- Inside a drone's left wing, this part holds the aileron's servo and the inner end of its hinge.
- Datum: the hinge axis at the aileron's inner end; distances run forward and outboard, along the hinge.
- Servo: body 30 x 30 x 10 mm, from 31 to 61 mm forward and 18 to 48 mm outboard, centred on the hinge's height. Its two lugs, 8 x 7 x 2 mm, are at 27 and 65 mm forward and 40 mm outboard. Its plug, 8 x 2.7 mm, sits in the inboard face, 56 mm forward. It goes in from below, with its plug and a 46 x 34 mm cover.
- Arm: swings 14 mm outboard, on an axis 38 mm forward.
- Hinge pin: 2 mm steel wire, pushed in from the wing's root. Play here shows up at the aileron.
- Spar: a 10 mm tube, 80 mm forward and 1.1 mm higher; the hinge is swept 7 degrees to it.
- Skins: about 20 mm apart at the servo, less at the hinge.
- Load: 42 N in the pushrod at stall.
- 150 a year.

Servo and hinge pull against each other with up to 42 N, so I put both in one piece; the force then closes inside it and not through the thin skins. A part with pockets at 7 degrees to its spar hole and two curved faces suits nylon powder printing.

The outside follows the wing's inner shape, so both skins bond to it. A 3 mm wall runs along the chord, thickened to 10 mm at the hinge and round the spar's 10.3 mm hole.

The servo's pocket opens downward with 0.3 mm of play at the sides. Recesses take lugs and cover, and their screws cut into 1.7 mm pilot holes. A passage 9 x 4.5 mm lets the lead through with its plug on.

Printed holes are too rough for a hinge, so this one is drilled to 2.05 mm for the 2 mm wire. A funnel on the root side catches the wire's end, which nobody can see as it is pushed in.

The part in build123d (millimetres):

```python
"""Left servo rib, drawn as the right one and mirrored.

In the wing's axes: x aft, y toward the right wing, z up. The brief's datum is at (136, -724, 2.4) in the result.
The servo's sizes count from a point on the hinge LINK_Y further outboard, with x aft.
"""

import math
from build123d import *

BOND = 0.15
GAP = 0.3
GLUED = 2 * BOND
TAPPING_PILOT = 1.7  # for ST2.2 screws
WING_FOIL = (0.13, 0.02, 0.95)  # thickness, camber, half the trailing edge
ROOT_Y = 90
BREAK_Y = 408
TIP_Y = 1100
WING_ROWS = [(ROOT_Y, 0, 250, 0), (BREAK_Y, -4, 232, 0), (TIP_Y, -15, 140, 0)]
SKIN = 0.8
CORE = SKIN + BOND
SPAR_X = 56
SPAR_Z = 3.5
OUTER_SPAR_D = 10
AILERON_Y, AILERON_X, AILERON_Z = (724, 1099), (136, 90), 2.4
AILERON_SWEEP = math.degrees(math.atan2(AILERON_X[0] - AILERON_X[1], AILERON_Y[1] - AILERON_Y[0]))
AILERON = Pos(AILERON_X[0], AILERON_Y[0], AILERON_Z) * Rot(0, 0, AILERON_SWEEP)
SERVO_RIB_Y = (712, 722)
LINK_Y = 14
LINK = 38
SERVO = (-61, -31, 4, 34, -5, 5)
SERVO_COVER = (-69, -23, 2, 36)
SERVO_SCREWS, SERVO_LUGS, SERVO_LUG = [(-65, 12), (-27, 12)], [(-65, 26), (-27, 26)], (8, 7, 2)
SERVO_LEAD_X = -56
LEAD_WAY = (9, 4.5)
PIN_D = 2
PIN_FIT = 2.05


def block(x0, x1, y0, y1, z0, z1):
    return Solid.make_box(x1 - x0, y1 - y0, z1 - z0, Plane((x0, y0, z0)))


def rod(d, a, b):
    run = Vector(b) - Vector(a)
    return Solid.make_cylinder(d / 2, run.length, Plane(a, z_dir=run))


def rod_y(d, y0, y1, x=0, z=0):
    return rod(d, (x, y0, z), (x, y1, z))


def rod_z(d, z0, z1, x=0, y=0):
    return rod(d, (x, y, z0), (x, y, z1))


def curve(points, tangents=None):
    return Edge.make_spline([Vector(p) for p in points], tangents, parameters=list(range(len(points))), scale=not tangents)


def closed(*edges):
    """A wire through the edges, with straight lines across the gaps between them."""
    gaps = [(a @ 1, b @ 0) for a, b in zip(edges, edges[1:] + edges[:1])]
    return Wire([e for edge, (p, q) in zip(edges, gaps) for e in [edge] + [Edge.make_line(p, q) for _ in range((p - q).length > 1e-6)]])


def foil_height(chord, foil, s, side):
    thick, camber, edge = foil
    half = 5 * thick * chord * (0.2969 * math.sqrt(s) - 0.126 * s - 0.3516 * s ** 2 + 0.2843 * s ** 3 - 0.1036 * s ** 4) + edge * s
    return 4 * camber * chord * s * (1 - s) + side * half


def foil_points(row, foil, side, inset=0, start=0, end=1):
    """One side of a four-digit aerofoil, from nose to tail, between two shares of its chord."""
    y, lead, chord, rise = row
    steps, points = 14, []
    for k in range(steps + 1):
        s = (math.sqrt(start) + (math.sqrt(end) - math.sqrt(start)) * k / steps) ** 2
        z = foil_height(chord, foil, s, side)
        slope = math.atan2(side * (foil_height(chord, foil, s + 1e-6, side) - z), 1e-6 * chord) if s else math.pi / 2
        points.append((lead + s * chord + inset * math.sin(slope) * (k < steps), y, rise + z - side * inset * math.cos(slope)))
    return points


def foil_wire(row, foil, inset=0, start=0, end=1):
    upper, lower = (foil_points(row, foil, side, inset, start, end) for side in (1, -1))
    return closed(curve(upper[::-1]), curve(lower)) if start else closed(curve(upper[:0:-1] + lower))


def foil_body(rows, foil, inset=0, start=0, end=1):
    return Solid.make_loft([foil_wire(row, foil, inset, start, end) for row in rows], len(rows) == 2)


def row_at(rows, y):
    a, b = next((pair for pair in zip(rows, rows[1:]) if y <= pair[1][0]), rows[-2:])
    return tuple(p + (q - p) * (y - a[0]) / (b[0] - a[0]) for p, q in zip(a, b))


def wing_rows(*ys):
    return [row_at(WING_ROWS, y) for y in ys]


def wing_core(y0, y1):
    """What fits between the wing's skins."""
    return foil_body(wing_rows(y0, y1), WING_FOIL, CORE, end=0.93)


def servo_frame():
    x0, x1, y0, y1 = SERVO_COVER
    return block(x0 - 1.5, x1 + 1.5, -10, y1 + 1.5, -30, 30)


def lead_way(y0, y1, x=SERVO_LEAD_X):
    """Lets a servo's lead through with its plug on."""
    return block(x - LEAD_WAY[0] / 2, x + LEAD_WAY[0] / 2, y0, y1, -LEAD_WAY[1] / 2, LEAD_WAY[1] / 2)


def servo_pocket(roof):
    """Cuts for the case, its lugs, cover, arm, screws, plug and lead; roof: how high the arm's hub needs room."""
    x0, x1, y0, y1, z0, z1 = SERVO
    cx0, cx1, cy0, cy1 = SERVO_COVER
    long, wide, thick = SERVO_LUG
    return [
        block(x0 - GAP, x1 + GAP, y0 - GAP, y1 + GAP, -40, z1 + 0.2), block(cx0 - GAP, cx1 + GAP, cy0 - GAP, cy1 + GAP, -40, z0),
        *[block(x - long / 2 - GAP, x + long / 2 + GAP, y - wide / 2 - GAP, y + wide / 2 + GAP, -40, thick / 2) for x, y in SERVO_LUGS],
        block(-LINK - 11, -LINK + 11, -2.5, y0, -40, roof), lead_way(-LINK_Y - 14, y0),
        block(SERVO_LEAD_X - LEAD_WAY[0] / 2, SERVO_LEAD_X + LEAD_WAY[0] / 2, cy0 - GAP, y0, -40, 0),
        *[rod_z(TAPPING_PILOT, z0 - 1, 2.5, x, y) for x, y in SERVO_SCREWS], *[rod_z(TAPPING_PILOT, 0, 6.1, x, y) for x, y in SERVO_LUGS],
    ]


AILERON_LINK = AILERON * Pos(0, LINK_Y, 0)


def make_right_servo_rib():
    """Holds the aileron's servo and its inner hinge."""
    y0, y1 = SERVO_RIB_Y
    funnel = Solid.make_cone(PIN_D / 2 + 2, PIN_D / 2 - 0.2, 2.2, Plane((0, y0 - AILERON_Y[0] - 0.8, 0), z_dir=(0, 1, 0)))  # for the pin; it starts clear of the slanting face
    with BuildPart() as rib:
        add([block(SPAR_X - 9, 200, y1 - 3, y1, -30, 30), block(AILERON_X[0] - 6, AILERON_X[0] + 8, y0, y1, -30, 30), rod_y(OUTER_SPAR_D + 4, y0, y1, SPAR_X, SPAR_Z)])
        add(AILERON_LINK * servo_frame())
        add(wing_core(y0 - 1, y1 + 60), mode=Mode.INTERSECT)
        add([AILERON_LINK * cut for cut in servo_pocket(5)], mode=Mode.SUBTRACT)
        add([rod_y(OUTER_SPAR_D + GLUED, y0 - 1, y1 + 60, SPAR_X, SPAR_Z), AILERON * rod_y(PIN_FIT, -20, 0), AILERON * funnel], mode=Mode.SUBTRACT)
    return rib.part


part = make_right_servo_rib()

result = part.mirror(Plane.XZ)
```
